Readers put library books on two shelves inside a delivery robot and take them out through a curved rear door.
- Load: 150 N of books, spread out. Sag at most 5 mm.
- Side walls: inner faces 165 mm each side of the middle, with frame members behind them. Their M5 threads are 110 mm ahead of and behind the body's axis, 15 mm below the shelf's surface.
- Front wall: inner face 146.5 mm ahead of the axis.
- The shut door rests with a 3 mm pad on the upper shelf's rear edge. The door's inside has a radius of 243 mm about the axis.
- A box section on the door swings through the rear right corner: keep clear where x is over 106 mm and y over 156 mm behind the axis. A radius of up to 6 mm may stay in the corner of that zone, as the box section passes 19 mm from it.
- Hands reach in, so no sharp edges.

Both shelves should be the same part, 300 a year.

I choose 1.5 mm steel sheet, laser-cut with a flange bent down at each side. Simply supported over 327 mm, it sags about 3 mm under 150 N. Aluminium of that thickness would sag three times as much and miss the limit. The stress is below 50 MPa.

The flanges are 24 mm high and 291 mm long. They lie against the side walls, with a 6 mm hole for each M5 screw, 15 mm below the surface. That millimetre of play takes up errors in the holes' height and place, but not in the shelf's width: at 330 mm over the flanges it just fills the space between the walls. So the drawing must ask for 330 mm +0/-0.6, and the screws close the gap that this leaves. The front edge stops 1 mm short of the front wall.

At the rear the sheet ends on a radius of 240 mm, so the door's 3 mm pad meets it when the door is shut. The right corner is notched for the box section, with a 6 mm radius inside. The edges are brushed by hand for the readers' fingers, and zinc keeps off rust. Brushing doesn't round corners, though: left plain, both ends of the round rear edge, the front corners and the flanges' lower corners are points that can scratch a hand. So the laser cuts each of them with a radius of 5 mm.

The part in CadQuery (millimetres):

```python
"""Shelf. Its top lies at z = 0; the door's pad rests on its round edge."""

import cadquery as cq

DRUM_R = 245
THIN = 1.5
UPRIGHT_Y = 110
BIN_X = 165
BIN_Y = (-148, 130)
SHELF_R = 240
SHELF_FLANGE = 24
SHELF_FLANGE_Y = (-135, 156)
SHELF_SCREW = 15
SHELF_NOTCH_X = 106
SHELF_CORNER = 5  # brushing alone would leave points that scratch a hand
WIDE = {4: 5, 5: 6}  # where bent, rolled and formed pieces meet

root, length, middle = BIN_X - 2 * THIN, SHELF_FLANGE_Y[1] - SHELF_FLANGE_Y[0], sum(SHELF_FLANGE_Y) / 2

notch = (  # the door's stile passes here
    cq.Workplane("XY", origin=(SHELF_NOTCH_X, SHELF_FLANGE_Y[1], 0))
    .rect(DRUM_R, DRUM_R, centered=False)
    .extrude(-THIN)
    .edges("|Z")
    .fillet(6)
)
outline = (
    cq.Workplane("XY", origin=(0, BIN_Y[0] + THIN + 1 + DRUM_R, 0))
    .rect(2 * root - 2 * THIN, 2 * DRUM_R)
    .extrude(-THIN)
    .intersect(cq.Workplane("XY").circle(SHELF_R).extrude(-THIN))
    .cut(notch)
    .edges("|Z")
    .edges("<Y or >Y or >>Y[-2]")
    .fillet(SHELF_CORNER)  # the front corners, and both ends of the round edge
)

# The sheet between the flanges, bent down at both sides with inner radius THIN
inside = (
    cq.Workplane("XY")
    .box(2 * (BIN_X - THIN), length, SHELF_FLANGE)
    .edges(">Z and |Y")
    .fillet(THIN)
    .translate((0, 0, -THIN))
)
flanges = (
    cq.Workplane("XY")
    .box(2 * BIN_X, length, SHELF_FLANGE)
    .edges(">Z and |Y")
    .fillet(2 * THIN)
    .cut(inside)
    .edges("|X")
    .edges("<Z")
    .fillet(SHELF_CORNER)  # the flanges' lower corners
    .translate((0, middle, -SHELF_FLANGE / 2))
)

holes = (
    cq.Workplane("YZ", origin=(0, 0, -SHELF_SCREW))
    .pushPoints([(-UPRIGHT_Y, 0), (UPRIGHT_Y, 0)])
    .circle(WIDE[5] / 2)
    .extrude(2 * BIN_X, both=True)
)

result = outline.union(flanges).cut(holes)
```
